- Carries the motor's rotor and the cutter of a router spindle at 24,000 rpm, clockwise seen from the rear.
- Positions in mm from the rear face of the front bearings, plus toward the tool.
- Front bearings and spacer: 15 mm bore, 0 to 23, inner rings clamped; locknut up to 36.5, fitted from the front.
- Fixed nose ends at 37; the collet nut starts at 52. A spanner must hold the shaft between them.
- ER11 collet: 8 degrees a side, 11 mm mouth at 60.7; nut thread M14 x 0.75, 10 long; shanks up to 7 mm.
- Rotor: 15 mm bore, -80.5 to -20.5, shrunk on from the rear. Its front end ring, 16.5 mm bore, reaches on to -11.5.
- Front housing: passes over the shaft from the front; its 19.6 mm hole surrounds the shaft from -2.5 to -1.
- Rear bearings: 12 mm bore, -122.5 to -106.5; a 7 mm locknut behind them.
- 110 N sideways at 92, 150 N plunge, 110 N pull, 0.33 N m; 18 N m to tighten the collet nut against the spanner.
- Taper runout 0.01 mm at most.

Everything threads on from one end or the other, so the diameters fall both ways from a 19 mm collar that stops the front bearings. Rearward come a 16 mm shoulder, the 15.03 mm rotor seat, a 14.8 mm shank and the 12.005 mm journal. Forward come the 15.005 mm journal, an M15 x 0.5 thread and a 14.4 mm neck, small enough for the locknut to pass.

The journals stop 0.6 mm short of the rings' ends, so the locknuts clamp rings and not shoulders. The rear M12 x 1 thread is left-hand, so that run-up tightens its nut.

Two flats 13 mm apart and 8.5 mm long take the spanner. Behind the taper a 7.5 mm bore, 22 mm deep from the mouth, clears the shanks. In the cut the weakest place is the relief behind the M15 thread, 14.25 mm thick: 110 x 69.6 / 284 = 27 MPa. Tightening the collet nut asks more of the relief behind the M14 thread, 12.875 mm outside and up to 8.2 mm inside: 18,000 / 350 = 51 MPa in shear, still little for 42CrMo4.

I turn it from 42CrMo4 and harden the nose, where collets wear it. Journals, shoulders and taper are ground on one axis, with reliefs for the wheel, to hold the runout.

CAD program (build123d, mm):

```python
"""Shaft, from its rear end at z = 0 up to the tool end. The brief's zero, the rear face of the front bearings, is at z = 129.5."""

from math import radians, tan
from build123d import *

BODY_D, CAP_H, JACKET_H, FLANGE_H = 65, 23, 142, 8.5  # for the usual 65 mm spindle bracket
NOSE_H = 12
TOOL_END_H = 30
LEAD_IN = 0.5
ROTOR_FIT = 0.03
RING_FIT = 0.005
RUN_OUT, RUN_OUT_W, RAMP, RAMP_H = 0.4, 1.2, 0.2, 0.5  # the wheel's relief at ground shoulders, and lead-ins of the shaft's fits
SEAT_DEPTH = 26
STATOR_AT = 45
STACK_H = 60
ROTOR_BORE = 15
FRONT_BORE = 15
FRONT_W = 9
SPACER_H = 5
INNER_LAND_D = 19
SPIGOT_H = 19
SHOULDER_H = 2.5
LOCKNUT_H = 13.5
LOCKNUT_PITCH = 0.5
OVERHANG = 0.6  # inner rings stand past their journals, so that the locknuts clamp them
REAR_BORE = 12
REAR_W = 8
SEAT_H = 31
SEAT_BORE_H = 28.5
SPRING_H = 3
WASHER_H = 1.5
REAR_NUT_H = 7
REAR_NUT_PITCH = 1
NECK_D = 14.4
FLATS_AF = 13
FLATS_FROM = 2
FLATS_H = 8.5
REAR_SHANK_D, ROTOR_SHOULDER_D, SHAFT_COLLAR_H, COLLAR_BACK_H, RELIEF_W, CENTRE_D = 14.8, 16, 8, 3, 1.5, 4
ER_D, ER_TAPER, ER_THREAD, ER_PITCH, ER_THREAD_H = 11, 8, 14, 0.75, 10
SHANK_ROOM_D, SHANK_ROOM_H = 7.5, 22
GAUGE_H = 6.3
NUT_H = 15
TAPER_H = (ER_D - SHANK_ROOM_D) / 2 / tan(radians(ER_TAPER))
FITTING_H = 19
Z_CAP = FITTING_H
Z_JACKET = Z_CAP + CAP_H
Z_FLANGE = Z_JACKET + JACKET_H
Z_NOSE = Z_FLANGE + FLANGE_H
Z_NUT = Z_NOSE + NOSE_H + TOOL_END_H - NUT_H
Z_STACK = Z_JACKET + STATOR_AT
Z_HOUSING = Z_FLANGE - SPIGOT_H
Z_FRONT = Z_HOUSING + SHOULDER_H
Z_LOCKNUT = Z_FRONT + 2 * FRONT_W + SPACER_H
Z_SEAT = Z_JACKET + SEAT_DEPTH - SEAT_H
Z_SPRING = Z_SEAT + SEAT_BORE_H - SPRING_H
Z_REAR = Z_SPRING - WASHER_H - 2 * REAR_W
Z_SHAFT = Z_REAR - REAR_NUT_H
S_REAR = REAR_NUT_H + 2 * REAR_W
S_ROTOR, S_FRONT, S_LOCKNUT = Z_STACK - Z_SHAFT, Z_FRONT - Z_SHAFT, Z_LOCKNUT - Z_SHAFT
S_FLATS = Z_NOSE + NOSE_H + FLATS_FROM - Z_SHAFT
SHAFT_H = Z_NUT + NUT_H - GAUGE_H - Z_SHAFT
REAR_RELIEF, FRONT_RELIEF = REAR_NUT_H + OVERHANG - RELIEF_W, S_LOCKNUT - OVERHANG
REAR_JOURNAL, ROTOR_SEAT, FRONT_JOURNAL = REAR_BORE + RING_FIT, ROTOR_BORE + ROTOR_FIT, FRONT_BORE + RING_FIT
UP = (Align.CENTER, Align.CENTER, Align.MIN)


def root(thread, pitch):
    """Diameter of the relief behind an outside thread."""
    return thread - 1.5 * pitch


def barrel(d, start, end, mode=Mode.ADD):
    with Locations((0, 0, start)):
        Cylinder(d / 2, end - start, align=UP, mode=mode)


def bore(d, start, end):
    barrel(d, start, end, Mode.SUBTRACT)


def cone(d_start, d_end, start, end, mode=Mode.ADD):
    with Locations((0, 0, start)):
        Cone(d_start / 2, d_end / 2, end - start, align=UP, mode=mode)


def groove(d, start, width):
    """A groove round the outside, down to the diameter d."""
    with BuildSketch(Plane.XZ) as section:
        with Locations((d / 2, start)):
            Rectangle(BODY_D, width, align=Align.MIN)
    revolve(section.sketch, Axis.Z, mode=Mode.SUBTRACT)


def rims(piece, *places):
    """The circular edges about the axis at these (diameter, height)."""
    circles = piece.edges().filter_by(GeomType.CIRCLE)
    return [e for e in circles for d, z in places if abs(2 * e.radius - d) + (e.arc_center - Vector(0, 0, z)).length < 1e-3]


def blind_hole(d, depth, drill=None, drilled=None):
    """A hole down from the current places, ending in the drill's point; a tapped one goes on at its core size."""
    drill, drilled = drill or d, drilled or depth
    bore(d, -depth, 0)
    bore(drill, -drilled, 0)
    cone(0, drill, -drilled - drill / 2 / tan(radians(59)), -drilled, Mode.SUBTRACT)


def flats(across, start, end):
    """Two spanner flats that look along x."""
    with Locations(*[(side * across, 0, start) for side in (1, -1)]):
        Box(across, BODY_D, end - start, align=UP, mode=Mode.SUBTRACT)


nose_thread, collar = SHAFT_H - ER_THREAD_H, S_FRONT - SHAFT_COLLAR_H
with BuildPart() as shaft:
    barrel(REAR_BORE, 0, REAR_RELIEF + RELIEF_W)  # M12 x 1, left-hand
    cone(REAR_JOURNAL - RAMP, REAR_JOURNAL, REAR_RELIEF + RELIEF_W, REAR_RELIEF + RELIEF_W + RAMP_H)
    barrel(REAR_JOURNAL, REAR_RELIEF + RELIEF_W + RAMP_H, S_REAR)
    barrel(REAR_SHANK_D, S_REAR, S_ROTOR)
    cone(REAR_SHANK_D, ROTOR_SEAT, S_ROTOR - RAMP_H, S_ROTOR)
    barrel(ROTOR_SEAT, S_ROTOR, S_ROTOR + STACK_H)
    barrel(ROTOR_SHOULDER_D, S_ROTOR + STACK_H, S_FRONT)
    cone(ROTOR_SHOULDER_D, INNER_LAND_D, collar - COLLAR_BACK_H, collar)
    barrel(INNER_LAND_D, collar, S_FRONT)
    barrel(FRONT_JOURNAL, S_FRONT, FRONT_RELIEF - RAMP_H)
    cone(FRONT_JOURNAL, FRONT_JOURNAL - RAMP, FRONT_RELIEF - RAMP_H, FRONT_RELIEF)
    barrel(FRONT_BORE, FRONT_RELIEF, S_LOCKNUT + LOCKNUT_H)  # M15 x 0.5: its nut passes over the neck
    barrel(NECK_D, S_LOCKNUT + LOCKNUT_H, nose_thread)
    barrel(ER_THREAD, nose_thread, SHAFT_H)
    for d, start in ((REAR_BORE, S_REAR - RUN_OUT_W), (ROTOR_BORE, S_ROTOR + STACK_H - RUN_OUT_W), (FRONT_BORE, S_FRONT)):
        groove(d - RUN_OUT, start, RUN_OUT_W)
    groove(root(REAR_BORE, REAR_NUT_PITCH), REAR_RELIEF, RELIEF_W)
    groove(root(FRONT_BORE, LOCKNUT_PITCH), FRONT_RELIEF, RELIEF_W)
    groove(root(ER_THREAD, ER_PITCH), nose_thread - RELIEF_W, RELIEF_W)
    chamfer(rims(shaft, (REAR_BORE, 0), (ER_THREAD, SHAFT_H)), LEAD_IN)
    cone(CENTRE_D, 0, 0, CENTRE_D / 2 / tan(radians(30)), Mode.SUBTRACT)
    with Locations((0, 0, SHAFT_H)):
        blind_hole(SHANK_ROOM_D, SHANK_ROOM_H)
    cone(SHANK_ROOM_D, ER_D, SHAFT_H - TAPER_H, SHAFT_H, Mode.SUBTRACT)
    flats(FLATS_AF, S_FLATS, S_FLATS + FLATS_H)

result = shaft.part
```
